Service staff reach a waiter robot's circuit boards through an opening in the back of its skirt. This part closes the opening.
- The skirt is a cone about the robot's upright axis. Its outside radius is 199 mm at 510 above the floor, and the wall leans inward by 20.7° going up.
- The opening is centred at the back at that height. It measures 224 up the slope and 138 across, with R20 corners.
- M5 threads sit behind the wall, 83 either side of the middle, at 435 and 585 above the floor.
- A sensor below and the torso above leave the wall free from 360 to 700.
- Guests see it and brush against it, and it gets wiped with a wet cloth. It carries no load.
- It should lie close to the skirt all round and match its paint.
- Quantity: 150 a year.

A flat sheet pulled onto the cone by four screws would gape between them, so the cover gets the cone's shape from the start. It is vacuum formed in ABS over one simple tool, trimmed on a router and drilled. At 150 a year an injection mould of this size wouldn't pay. ABS forms easily and takes paint.

It lies on the outside of the wall and is 2.5 thick, so a small error in the opening stays hidden. It measures 250 up the slope and 190 across. That laps the opening by 13 above and below, and by 26 at the sides, where the screws need the room. Their 5.5 holes lie 12 from the cover's edge, measured straight across, and 14 outside the opening.

The corners have R20, so no point catches a cloth or a sleeve. The outer edge all round stands 2.5 proud of the skirt, and left square it could catch both. So it is rounded by 0.3 after trimming, before the cover is painted.

CAD program (CadQuery, mm):

```python
"""Hatch. The origin lies on the skirt's outside at the middle of the opening, 510 above the floor; x runs up the slope, z points out of the wall."""

import math
import cadquery as cq

CLEAR = {3: 3.4, 4: 4.5, 5: 5.5, 6: 6.6, 8: 9}  # clearance holes
SIDES = (1, -1)  # left, right
EDGE_BREAK = 0.3  # round on the outer edge, which a cloth or a sleeve meets
HIP_R = 275
HIP_Z = 310
WAIST_R, WAIST_Z = 120, 720
HATCH_Z, HATCH_W, HATCH_H, HATCH_R, HATCH_T, HATCH_LAP = 510, 190, 250, 20, 2.5, 26
CONE = math.degrees(math.atan2(HIP_R - WAIST_R, WAIST_Z - HIP_Z))


def sin(angle):
    return math.sin(math.radians(angle))


def cos(angle):
    return math.cos(math.radians(angle))


def tan(angle):
    return math.tan(math.radians(angle))


def skirt_radius(z):
    return WAIST_R + (WAIST_Z - z) * tan(CONE)


def on_cone(angle, z, radius, lean):
    """On a wall that leans inward: z points out of it, x up its slope."""
    out = cq.Vector(cos(angle), sin(angle), 0)
    origin = out * radius + cq.Vector(0, 0, z)
    up = cq.Vector(0, 0, cos(lean)) - out * sin(lean)
    normal = out * cos(lean) + cq.Vector(0, 0, sin(lean))
    return cq.Location(cq.Plane(origin, up, normal))


def on_skirt(angle, z):
    return on_cone(angle, z, skirt_radius(z), CONE)


HATCH = on_skirt(90, HATCH_Z)
HATCH_SCREWS = [(90 + side * math.degrees(math.asin((HATCH_W - HATCH_LAP + 2) / 2 / skirt_radius(z))), z) for z in (HATCH_Z - 75, HATCH_Z + 75) for side in SIDES]


def bores(body, places, diameter, depth=16):
    """Holes in the body, each half its depth either side of its place."""
    bore = cq.Workplane("XY").circle(diameter / 2).extrude(depth / 2, both=True).val()
    for place in places:
        body = body.cut(cq.Workplane(obj=bore.moved(place)))
    return body


def wall_cone(place, radius, lean, low, high, rise):
    """A shell's wall between two heights, grown by rise, as a cover at that place lies on it."""
    cone = cq.Solid.makeCone(
        radius(low) + rise / cos(lean),
        radius(high) + rise / cos(lean),
        high - low,
        cq.Vector(0, 0, low),
        cq.Vector(0, 0, 1),
    )
    return cq.Workplane(obj=cone.moved(place.inverse))


def hatch_cone(rise):
    return wall_cone(HATCH, skirt_radius, CONE, HIP_Z, WAIST_Z - 20, rise)


HATCH_HOLES = [HATCH.inverse * on_skirt(*place) for place in HATCH_SCREWS]

part = (
    cq.Workplane("XY")
    .rect(HATCH_H, HATCH_W)
    .extrude(60, both=True)
    .edges("|Z")
    .fillet(HATCH_R)
    .intersect(hatch_cone(HATCH_T))
    .cut(hatch_cone(0))
)
part = part.faces("%CONE").faces(">Z").edges().fillet(EDGE_BREAK)

result = bores(part, HATCH_HOLES, CLEAR[5])
```
